40 covers a year are wanted for the underside of a sensor housing that stands on two posts above an outdoor vehicle. The cover hides cables and screws, and also forms the lower part of the housing's front and back.

Datum: middle of the underside; x sideways, −y forward, z up.

- The housing above has walls that flare outward 14° going up, from a half depth of 127 mm at z = 0.
- Its cut-outs, front and back, have a half width of 346.3 up to z = 10 and narrow to about 322 at their top, z = 71.3.
- Four M5 threaded spacers end at z = 4, at x = ±265, y = ±52.
- Posts: 60 mm across at x = ±362. They pass through the vehicle's roof, which lies 148 mm below the datum, and are screwed to the frame under it.
- Two end pieces close the housing's underside from x = ±346.3 outward. They, the spacers and the posts are all fixed to an aluminium beam inside the housing.
- Camera faces, 32 × 36 mm: front at y = −148, z = 47, tilted 20° down; back at y = 154, z = 68.
- It must come off downward without touching the cameras.
- Rain, sun, frost; −20 to 60 °C.

A trough with open ends covers underside, front and back in one piece. I form it in ABS, 4 mm thick, over a simple tub, and have it painted, since bare ABS turns brittle in the sun. The housing's 14° flare serves as draft, and the lower edges are rounded to 10 mm.

Its outline leaves 1.3 mm to the housing's cut-outs at each end and 0.3 mm at the top, with the upper corners rounded to 24 mm. The floor's inner face is at z = 4, so it rests on the four spacers, and slots, 6 mm wide and 7.5 mm long in x, give the M5 screws 1.25 mm of play each way in x and 0.5 mm in y.

Each camera gets a notch 39 mm wide that is open at the top, so the cover drops away without the cameras being touched. The front notch starts at z = 24, the back one at z = 47, each just under its camera. The posts cut into the ends of the floor, where 63 mm round cut-outs clear them by 1.5 mm. While the posts stand, the cover can only be lowered onto the roof, which bares the screws: its floor is 690 mm wide, and the posts leave 664 mm between them. To exchange it, the housing is lifted off with its posts.

Heat sets these gaps. From 20 to 60 °C ABS grows about 2.7 mm a metre more than the aluminium beam. That is 0.7 mm at the screws, where round 6 mm holes would leave 0.5 mm, and 0.9 mm at the posts and the end pieces, where 61 mm cut-outs and an outline 1 mm longer at each end would leave 0.5 and 0.3 mm: the cover would jam. Nylon-patch screws, no more than snug, let it slide. On its way down the posts let the cover shift 1.5 mm sideways, and 2.4 mm at −20 °C. If it also turns between them, it moves up to 3.3 mm at the cameras. Notches of 34 mm would leave 1 mm a side there; 39 mm leaves 3.5 mm.

The model, in CadQuery:

```python
"""Bar fascia."""

import math
import cadquery as cq

BAR_X, BAR_DEPTH, BAR_END_R, BAR_CORNER_R = 394, 127, 200, 45  # half sizes of the underside
BAR_FLARE, BAR_EDGE_R, BAR_WALL = 14, 10, 4
FASCIA_H, FASCIA_X, FASCIA_TOP_X, FASCIA_R = 71, 345, 321, 24  # 1.3 short of the housing's cut-outs at each end, for 0.9 of growth in the heat
POST_X = 362
POST_D = 60
LIDAR_TOP_Z = 248
CAMERA_W = 32
FASCIA_SCREW_AT = (265, 52)
FASCIA_SLOT = (7.5, 6)  # the cover slides along x on its M5 screws as it grows with heat
FASCIA_POST_GAP = 1.5  # round each post, for the same growth
SIDES = (1, -1)


def tan(degrees):
    return math.tan(math.radians(degrees))


def cos(degrees):
    return math.cos(math.radians(degrees))


def bar_plan(z, inset):
    grown = z * tan(BAR_FLARE) - inset / cos(BAR_FLARE)
    end_r, corner_r = BAR_END_R + grown, BAR_CORNER_R + grown

    # the corner arcs touch the straight sides and the end arcs
    end_x = BAR_X - BAR_END_R
    corner_y = BAR_DEPTH - BAR_CORNER_R
    angle = math.asin(corner_y / (BAR_END_R - BAR_CORNER_R))
    corner_x = end_x + (BAR_END_R - BAR_CORNER_R) * math.cos(angle)
    middle = (angle + math.pi / 2) / 2

    side_x, side_y = corner_x, BAR_DEPTH + grown
    mid_x, mid_y = corner_x + corner_r * math.cos(middle), corner_y + corner_r * math.sin(middle)
    tip_x, tip_y = end_x + end_r * math.cos(angle), end_r * math.sin(angle)
    return (
        cq.Workplane("XY", origin=(0, 0, z))
        .moveTo(-side_x, -side_y)
        .lineTo(side_x, -side_y)
        .threePointArc((mid_x, -mid_y), (tip_x, -tip_y))
        .threePointArc((end_x + end_r, 0), (tip_x, tip_y))
        .threePointArc((mid_x, mid_y), (side_x, side_y))
        .lineTo(-side_x, side_y)
        .threePointArc((-mid_x, mid_y), (-tip_x, tip_y))
        .threePointArc((-end_x - end_r, 0), (-tip_x, -tip_y))
        .threePointArc((-mid_x, -mid_y), (-side_x, -side_y))
        .close()
        .val()
    )


def bar_tub(inset):
    """The bar's flaring walls, as a solid."""
    sections = [bar_plan(z, inset) for z in (inset, LIDAR_TOP_Z)]
    tub = cq.Workplane(obj=cq.Solid.makeLoft(sections, True))
    return tub.faces("<Z").edges().fillet(BAR_EDGE_R - inset)


def fascia_outline():
    """The dark panel, seen from the front."""
    half = [(FASCIA_X, -20), (FASCIA_X, BAR_EDGE_R), (FASCIA_TOP_X, FASCIA_H)]
    return (
        cq.Workplane("XZ")
        .polyline(half + [(-x, z) for x, z in half[::-1]])
        .close()
        .extrude(2 * BAR_DEPTH, both=True)
        .edges("|Y")
        .edges(">Z")
        .fillet(FASCIA_R)
    )


FASCIA_NOTCH_W, FASCIA_NOTCH_Z = CAMERA_W + 7, (24, 47)  # for the low front camera and the rear one; the posts let the cover stray 3.3 on its way down


def fascia_notch(way):
    return (
        cq.Workplane("XZ", origin=(0, -way * BAR_DEPTH / 2, 0))
        .center(0, FASCIA_NOTCH_Z[way < 0] + FASCIA_H / 2)
        .rect(FASCIA_NOTCH_W, FASCIA_H)
        .extrude(way * BAR_DEPTH)
        .edges("|Y")
        .fillet(4.5)
    )


def make_bar_fascia():
    fascia = fascia_outline().intersect(bar_tub(0)).cut(bar_tub(BAR_WALL))
    for way in SIDES:
        fascia = fascia.cut(fascia_notch(way))
    posts = (
        cq.Workplane("XY", origin=(0, 0, -BAR_WALL))
        .pushPoints([(side * POST_X, 0) for side in SIDES])
        .circle(POST_D / 2 + FASCIA_POST_GAP)
        .extrude(3 * BAR_WALL)
    )
    screw_x, screw_y = FASCIA_SCREW_AT
    slots = (
        cq.Workplane("XY", origin=(0, 0, -BAR_WALL))
        .rarray(2 * screw_x, 2 * screw_y, 2, 2)
        .slot2D(*FASCIA_SLOT)
        .extrude(3 * BAR_WALL)
    )
    return fascia.cut(posts).cut(slots)


result = make_bar_fascia()
```
